- Joins two wall panels at right angles on the corner of a base plate, and forms the visible corner of the case.
- Datum: the axis of an M6 screw that rises 9.5 mm out of the base's top face. Heights are from that face.
- Case outer faces: 20 mm from the axis on both outer sides, meeting in a 7 mm radius.
- Base plate: 10 mm thick, edges 17.72 mm from the axis, corner radius 5.2 mm.
- Panels: 2.28 mm sheet, from 10 mm below to 60 mm above the datum face, ending 12.9 mm from the axis. Their M3 screws sit 8 mm from the axis, 5 and 45 mm up, and reach 5.7 mm past the sheet.
- A floating plate hangs 57 mm up with its edges 16 mm from the axis and a corner radius of 3 mm. It moves 1 mm sideways and 0.5 mm down.
- Wiped with alcohol.
- 800 a year; one small dedicated tool is allowed.

One section can do most of the work here: a 25.7 mm square body to screw into, and a curved nose 2.28 mm thick that leaves a rebate for each panel. At 800 a year that shape is worth an extrusion die; the material is aluminium 6063-T6.

The bar is sawn and faced to 70 mm, the height of the panels. The body is then milled back 10 mm at each end, so only the nose runs on. At the bottom the nose wraps round the base's corner, which keeps the post from turning on its single M6 screw. At the top it closes the corner beside the floating plate, 1.72 mm away against 1 mm of movement. The body stops 7 mm below that plate.

The M3 threads enter from two faces at the same heights. They are 7 mm deep and drilled to 8 mm, which keeps the two drillings about 0.5 mm clear of each other in both directions.

Powder coat protects the outside.

The model, in CadQuery:

```python
"""Corner post. An extrusion with a rebate for each panel; its nose runs on beside the base and the floating plate. z = 0 is 13 mm below the datum face."""

import cadquery as cq

WIDTH = 400
EDGE_R = 7
BASE_T = 10
SHEET = 2.28
FOOT_H = 3
FOOT_AT = (180, -230)
PANEL_H = 70
SCREW_INSET = 12
SCREW_Z = (18, 58)
POST_W = 28
POST_H = 50
FLOOR = FOOT_H + BASE_T
INNER_R = EDGE_R - SHEET
POST_THREAD = 11.5
M3_THREAD = 7
PITCH = {3: 0.5, 4: 0.7, 5: 0.8, 6: 1, 12: 1.5, 22: 1.5}

POST_OUT = WIDTH / 2 - FOOT_AT[0]
POST_FACE, POST_SCREW = POST_OUT - SHEET, POST_OUT - SCREW_INSET


def tapped(places, d, depth):
    """A blind thread down from each place, drilled two pitches deeper."""
    thread = places.circle(d / 2).extrude(-depth)
    drill = places.circle((d - PITCH[d]) / 2).extrude(-depth - 2 * PITCH[d], combine=False)
    return thread.union(drill)


nose = POST_OUT - EDGE_R
corner = cq.Workplane("XY", origin=(nose, -POST_OUT, FOOT_H)).box(EDGE_R, EDGE_R, PANEL_H, centered=False)
rim = (
    cq.Workplane("XY", origin=(nose, -nose, FOOT_H))
    .circle(EDGE_R)
    .circle(INNER_R)
    .extrude(PANEL_H)
    .intersect(corner)
)
post = (
    cq.Workplane("XY", origin=(POST_FACE - (POST_W - SHEET), -POST_FACE, FLOOR))
    .box(POST_W - SHEET, POST_W - SHEET, POST_H, centered=False)
    .edges("|Z")
    .fillet(INNER_R)
)

bottom = cq.Workplane("YX", origin=(0, 0, FLOOR)).pushPoints([(0, 0)])
front = cq.Workplane("XZ", origin=(0, -POST_FACE, 0)).pushPoints([(POST_SCREW, z) for z in SCREW_Z])
right = cq.Workplane("YZ", origin=(POST_FACE, 0, 0)).pushPoints([(-POST_SCREW, z) for z in SCREW_Z])

result = (
    post.union(rim)
    .cut(tapped(bottom, 6, POST_THREAD))
    .cut(tapped(front, 3, M3_THREAD))
    .cut(tapped(right, 3, M3_THREAD))
)
```
